We need the top of a food cutter's base, closing the back as well. Datum: the bowl's axis, at the top face; y runs backwards.

The base's side strip stands 103 mm high. Its inner faces are at x = ±125.5 and y = -128.5, with 46.5 mm corner radii in front; it ends at y = 347. A 4 mm plate under the deck carries spindle and motor, and backs parts of the bowl's circle.

What passes through:
- bearing nose, 38.2 mm, at the datum
- two 8 mm pins at (86.6, 50) and (-86.6, -50)
- the motor's air duct, 160 mm bore, at (0, 236)
- four M6 housing screws at x = ±96.5, y = 166.5 and 326.5
- two M8 weld nuts with 10.5 mm collars at (98.5, 268) and (77, 303)
- an M5 earth stud at (-50, 322)

The bowl presses down with about 800 N on a 200 mm circle. Wet, salty, wiped daily. 2,000 a year.

The top and the back close the same box, so I make them from one sheet: 304, 1.5 mm, cut by laser, with the back folded down 103 mm on an inner radius of one thickness. That saves a seam along the back edge, and leaves one fold; the wetter edges round the bowl are still welded to the strip.

The blank fills the strip's inside exactly, 251 mm wide with 46.5 mm front corners, so the weld has no gap to bridge. The plate below backs parts of the bowl's circle; between them the sheet carries its share of the 800 N.

Openings follow their neighbours. The nose gets 0.5 mm all round, as it is located by the plate's unit and not by this sheet. The pins get 0.1 mm, since they are welded in. The duct's hole is its full 160 mm bore, so no edge stands in the air. M6 screws get 7 mm holes for the housing's tolerance. The rearmost holes end 14 mm before the bend, so folding doesn't pull them oval.

The part in CadQuery (millimetres):

```python
"""Deck."""

from math import cos, radians, sin
import cadquery as cq

SHEET = 1.5
BASE_W, BASE_FRONT, BASE_BACK, BASE_R = 254, -130, 347, 48
BASE_H = 103
INNER_X = BASE_W / 2 - SHEET
HOOD_Y = 150
HOOD_W = 244
HOOD_L = 193
LUG_W = 48
LUG_L = 30
DUCT_D = 160
CAPACITORS = [(98.5, 268, 95), (77, 303, 80)]
BASE_EARTH = (-50, 322)
RUNNER_CIRCLE = 200
LOCATOR_ANGLE = 30
LOCATOR_D = 8
MOTOR_Y = 236
NOSE_D = 38.2


def polar(r, angle):
    return (r * cos(radians(angle)), r * sin(radians(angle)))


LUGS = [(side * (HOOD_W / 2 - SHEET - LUG_W / 2), HOOD_Y + y) for side in (1, -1) for y in (SHEET + LUG_L / 2, HOOD_L - SHEET - LUG_L / 2)]
LOCATORS = [polar(RUNNER_CIRCLE / 2, LOCATOR_ANGLE + a) for a in (0, 180)]

# the section of the bent sheet; the inner radius is one thickness
front, bend = BASE_FRONT + SHEET, BASE_BACK - 2 * SHEET
p = (
    cq.Workplane("YZ")
    .moveTo(front, 0)
    .lineTo(bend, 0)
    .tangentArcPoint((BASE_BACK, -2 * SHEET), relative=False)
    .lineTo(BASE_BACK, -BASE_H)
    .lineTo(BASE_BACK - SHEET, -BASE_H)
    .lineTo(BASE_BACK - SHEET, -2 * SHEET)
    .tangentArcPoint((bend, -SHEET), relative=False)
    .lineTo(front, -SHEET)
    .close()
    .extrude(INNER_X, both=True)
    .edges("|Z and <Y")
    .fillet(BASE_R - SHEET)
)

# openings under bowl and housing
result = (
    p.copyWorkplane(cq.Workplane("XY"))
    .pushPoints([(0, 0)])
    .hole(NOSE_D + 1, SHEET)
    .pushPoints([BASE_EARTH])
    .hole(5.5, SHEET)
    .pushPoints(LOCATORS)
    .hole(LOCATOR_D + 0.2, SHEET)
    .pushPoints(LUGS)
    .hole(7, SHEET)
    .pushPoints([at[:2] for at in CAPACITORS])
    .hole(10.5, SHEET)  # for weld nuts DIN 929 M8
    .pushPoints([(0, MOTOR_Y)])
    .hole(DUCT_D, SHEET)
)
```
